This is the outer pole of a round lifting magnet, and the path by which its flux returns. Heights count up from the face that touches the work.
- Contact face 45 mm across outside.
- A ring of magnets, 36.7 mm outside, from 6 to 13.5 mm, feeds 0.7 mWb into it.
- Coil former, 48 mm across, from 15.6 to 45.2 mm; two fine wires climb beside it.
- Back plate, underside at 45.5 mm, top at 55.5 mm: a plain step 54.45 mm across and 4 mm high, then an M56 x 1 outside thread.
- A housing's 57.94 mm spigot enters from above down to the plate, with an O-ring; the housing's underside is at 60 mm.
- Keys for four screws pass 36 mm from the axis.
- Pull 660 N on the face, 270 N sideways at its edge.
- Oil mist and coolant drips. 400 a year.

Flux and load share one path, so I make pole, shell and thread in one piece of S235, turned from bar in two chuckings and plated. The contact face is ground later, flush with the centre pole. The model shows it ground, so the lip is turned 0.3 mm longer, with the chamfers on its two edges 0.3 mm larger.

- The lip is 45 mm outside and 37 mm inside. It concentrates the flux, because pull rises with the square of flux density. The bore stands 0.15 mm off the magnets.
- Round the lower part of the coil the bore is 50 mm and the outside 59 mm. That wall has 770 mm², so 0.7 mWb makes only 0.9 T.
- Above, the outside grows to a 63 mm collar. A 59 mm outside would leave 0.5 mm round the 58 mm spigot bore; the collar leaves 2.5 mm and still passes the keys.
- A 54.5 mm register centres the back plate before a relief and the thread.
- The rim ends at 59.8 mm, 0.2 mm short of the housing, so the housing seats on the plate.
- Three shallow grooves run round the collar.

The model, in build123d:

```python
"""Magnet pot. Outer pole, return path and cooling collar in one piece."""

import math
from build123d import *

EDGE, LEAD_IN = 0.5, 0.3  # chamfers: outer edges; mouths and small edges
LIP_D, LIP_H, LIP_ROOT_R, MOUTH_D = 45, 4, 1.5, 37
NOSE_D, SHOULDER_ANGLE, SHOULDER_R = 59, 30, 4
COLLAR_D, COLLAR_Z = 63, 32
GROOVE_Z, GROOVE_PITCH, GROOVES, GROOVE_R, GROOVE_DEPTH = 38, 6, 3, 2, 0.75
HOUSING_Z, SEAM = 60, 0.2
POT_H = HOUSING_Z - SEAM
ROOM_D, ROOM_Z, SEAT_Z = 50, 14, 45.5  # room for the coil, and the back plate's seat
REGISTER_D, REGISTER_H, REGISTER_EDGE = 54.5, 2, 0.2  # centres the back plate
THREAD_D = 56
RELIEF_D = 56.4
RELIEF_W = 2.5
PILOT_D = 58  # centres the housing
PLATE_T = 10
SHOULDER_Z = LIP_H + (NOSE_D - LIP_D) / 2 * math.tan(math.radians(SHOULDER_ANGLE))
PLATE_TOP = SEAT_Z + PLATE_T
UPWARD = (Align.CENTER, Align.CENTER, Align.MIN)


def rims(builder, *circles):
    """The round edges about the z axis that are given as (diameter, z)."""
    return [e for e in builder.edges().filter_by(GeomType.CIRCLE) for d, z in circles
            if abs(e.radius - d / 2) < 1e-4 and (e.arc_center - Vector(0, 0, z)).length < 1e-4]


with BuildPart() as pot:
    with BuildSketch(Plane.XZ):
        Polygon((MOUTH_D / 2, 0), (LIP_D / 2, 0), (LIP_D / 2, LIP_H), (NOSE_D / 2, SHOULDER_Z),
                (NOSE_D / 2, COLLAR_Z - (COLLAR_D - NOSE_D) / 2), (COLLAR_D / 2, COLLAR_Z), (COLLAR_D / 2, POT_H),
                (MOUTH_D / 2, POT_H), align=None)
        with Locations(*[(COLLAR_D / 2 - GROOVE_DEPTH + GROOVE_R, GROOVE_Z + k * GROOVE_PITCH) for k in range(GROOVES)]):
            Circle(GROOVE_R, mode=Mode.SUBTRACT)
    revolve(axis=Axis.Z)
    fillet(rims(pot, (NOSE_D, SHOULDER_Z)), SHOULDER_R)
    fillet(rims(pot, (LIP_D, LIP_H)), LIP_ROOT_R)
    relief_z = SEAT_Z + REGISTER_H
    for d, low, high in ((ROOM_D, ROOM_Z, SEAT_Z), (REGISTER_D, SEAT_Z, relief_z), (RELIEF_D, relief_z, relief_z + RELIEF_W),
                         (THREAD_D, relief_z, PLATE_TOP), (PILOT_D, PLATE_TOP, POT_H)):
        with Locations((0, 0, low)):
            Cylinder(d / 2, high - low, align=UPWARD, mode=Mode.SUBTRACT)
    chamfer(rims(pot, (LIP_D, 0), (PILOT_D, POT_H), (MOUTH_D, ROOM_Z)), EDGE)
    chamfer(rims(pot, (MOUTH_D, 0), (COLLAR_D, POT_H), (THREAD_D, PLATE_TOP), (ROOM_D, SEAT_Z)), LEAD_IN)
    chamfer(rims(pot, (REGISTER_D, relief_z)), REGISTER_EDGE)

result = pot.part
```
